Between a robot's steel feeder bracket and a wire feeder whose rolls carry welding voltage, this part is the barrier, and it also carries the feeder's 4 kg. All positions are from its centre, forward and sideways. The feeder's foot, 164 x 88 mm, has four M5 clearance holes at 74 mm forward and back, 34 to the right and 36 to the left; its 16 mm screws pass through 6 mm of foot. From below, six M4 x 12 screws come through 3 mm of bracket: at −58 and −26, 32 to each side, and at 52, 36 to each side. Four M6 screws with 10 mm heads hold the bracket to the robot, at 26 and 64, 20 to each side, and are put in after this part is on the bracket. Hot spatter falls nearby. Yearly number: 1,500.

No screw may join feeder and bracket, so each side gets its own screws into this slab, with at least 16 mm between centres. That sets the thickness. At 15 mm the six M4 holes from below can be blind, and the M5 screws from above go in 10 mm and end 5 mm short of the bracket.

The bracket's M6 screws are fitted after the slab, so it has four 13.5 mm holes right through for head and key. The heads are 6 mm high and end up 9 mm below the feeder's foot.

Phenolic laminate insulates, doesn't melt under spatter and holds a cut thread well enough for 4 kg. The outline is the foot's own, 164 x 88 mm, with 4 mm corners, so the foot is borne out to its edges. Sheet stock milled and drilled needs no mould.

The part in FreeCAD (millimetres):

```python
"""Feeder insulator."""

import math
import FreeCAD as App
import Part
from FreeCAD import Vector


def grid(us, vs):
    return [(u, v) for u in us for v in vs]


PITCH = {3: 0.5, 4: 0.7, 5: 0.8, 6: 1, 8: 1.25, 10: 1.5, 12: 1.75, 14: 2, 16: 2}  # ISO 261
TRAY_THICK = 3
TRAY_BOLTS = grid((36, 74), (-20, 20))
PAD, PAD_SIZE = Vector(10, 0, TRAY_THICK), (164, 88, 15)
PAD_BOLTS = grid((-58, -26), (-32, 32)) + [(52, -36), (52, 36)]
FEEDER_BOLTS = grid((-74, 74), (-34, 36))


def pilot_of(d, depth):
    """Diameter and depth of the drill that goes before a tap."""
    return round(d - PITCH[d] + 0.01, 1), depth + 3 * PITCH[d]


def drill(points, d, depth):
    """Cylinders that go up from the underside of the pad."""
    return [Part.makeCylinder(d / 2, depth, Vector(x, y, 0)) for x, y in points]


width, height, thick = PAD_SIZE
pad = Part.makeBox(width, height, thick, Vector(-width / 2, -height / 2, 0))
pad = pad.makeFillet(4, [e for e in pad.Edges if e.BoundBox.ZLength > thick / 2])

tap_depth = math.ceil(12 - TRAY_THICK + 2 * PITCH[4])
PAD_HOLES = (
    drill(PAD_BOLTS, 4, tap_depth)
    + drill(PAD_BOLTS, *pilot_of(4, tap_depth))
    + drill(FEEDER_BOLTS, 5, thick)
    + drill([(x - PAD.x, y - PAD.y) for x, y in TRAY_BOLTS], 13.5, thick)
)
for hole in PAD_HOLES:
    pad = pad.cut(hole)

result = pad
Part.show(result)
```
